- Hangs from the end of a prosthetic liner and holds the leg on in the swing phase.
- Datum: the liner's end face, on the pin's axis. Above it is an M10 threaded hole 14.4 mm deep.
- Below it is a well 16 mm across and 2.1 mm deep, then a 7.4 mm bore.
- A sprung catch plate, 1.1 mm thick, has its underside 16.1 mm below the datum. Shut, its edge stops 2.4 mm from the axis; it draws back 1.6 mm. The pin must push it aside going in.
- The pin must also catch with the limb up to 12 mm short of home, in steps of 4 mm or less.
- A sensing coil from 28.4 to 41.4 mm below the datum reads the tip.
- Pull: 160 N. Sweat.
- 20 a year.

One turned piece in 303 stainless does it: the steel cuts cleanly into small grooves. The sulphur that helps it cut also lets sweat pit it sooner than 304, so the pin is rinsed and dried with the liner, and changed if it pits.

The shank is 7 mm, leaving 0.4 mm in the bore. Seven notches at 3 mm pitch are cut to a 4.6 mm core. Each ring has a square upper face for the catch to hold and a 45 degree lower face that pushes the catch aside. The second notch is the home position; five more below it hold a limb up to 15 mm short. At the core, 160 N over 16.6 mm2 is under 10 MPa. The catch holds one side only, at most 3.5 mm off the axis, which also bends the core: 560 N mm over a section modulus of 9.6 mm3 adds up to 59 MPa. Under 70 MPa in all is far below the steel's yield of over 200 MPa, so the catch's reach sets the notch depth, not strength.

The tip ends 34.2 mm below the liner, about 6 mm inside the coil when home, and tapers to 3.4 mm to find the bore. A 15 mm flange, 1.5 mm thick, seats against the liner and stays inside the well. Two flats 13 mm apart take a spanner. The M10 stud is 13 mm long, with a relief beside the flange so that it screws fully home.

The part in build123d (millimetres):

```python
"""Locking pin."""

from build123d import *

BASE_Z = 280
LOCK_H = 29
PLATE_T, PLATE_PLAY = 3, 0.3
LOCK_Z = BASE_Z + PLATE_T + PLATE_PLAY
LOCK_TOP = LOCK_Z + LOCK_H
CATCH_H = 8
CATCH_LIP = 1.1
FUNNEL_H = 2
FUNNEL_SUNK = 8
FUNNEL_Z = LOCK_TOP - FUNNEL_SUNK
NOTCH_PITCH, NOTCHES, LOCK_PIN_D, NOTCH_D, NOTCH_W, STUD_D, STUD_L, PIN_FLANGE, PIN_FLANGE_T = 3, 7, 7, 4.6, 1.3, 10, 13, 15, 1.5
STUD_RELIEF, STUD_NECK, PIN_TIP, PIN_TIP_D, PIN_FLATS = 2.5, 7.8, 3, 3.4, 13
SEAT_Z = FUNNEL_Z + FUNNEL_H  # the well's mouth; the liner's end lies 0.1 above it


def half_section(*points):
    """A sketch of (radius, z) points, to be revolved about z."""
    with BuildSketch(Plane.XZ) as sketch:
        Polygon(*dict.fromkeys(points), align=None)
    return sketch.sketch


def notch_floors():
    """The z of each notch's square flank, under the liner's end; the second is the one that is caught."""
    caught = LOCK_Z + CATCH_H - CATCH_LIP - 0.1 - SEAT_Z
    return [caught + (1 - k) * NOTCH_PITCH for k in range(NOTCHES)]


r, core = LOCK_PIN_D / 2, NOTCH_D / 2
outline = [(0, STUD_L), (STUD_D / 2 - 1, STUD_L), (STUD_D / 2, STUD_L - 1), (STUD_D / 2, STUD_RELIEF), (STUD_NECK / 2, STUD_RELIEF), (STUD_NECK / 2, 0), (PIN_FLANGE / 2, 0), (PIN_FLANGE / 2, -PIN_FLANGE_T), (r, -PIN_FLANGE_T)]
for z in notch_floors():  # each ring has a 45 degree lead-in below and a square catch face above
    outline += [(r, z + NOTCH_W + r - core), (core, z + NOTCH_W), (core, z), (r, z)]
with BuildPart() as part:
    revolve(half_section(*outline, (r, z - 1), (PIN_TIP_D / 2, z - PIN_TIP), (0, z - PIN_TIP)), Axis.Z)
    Box(PIN_FLANGE + 2, PIN_FLATS, 200, mode=Mode.INTERSECT)  # spanner flats

result = part.part
```
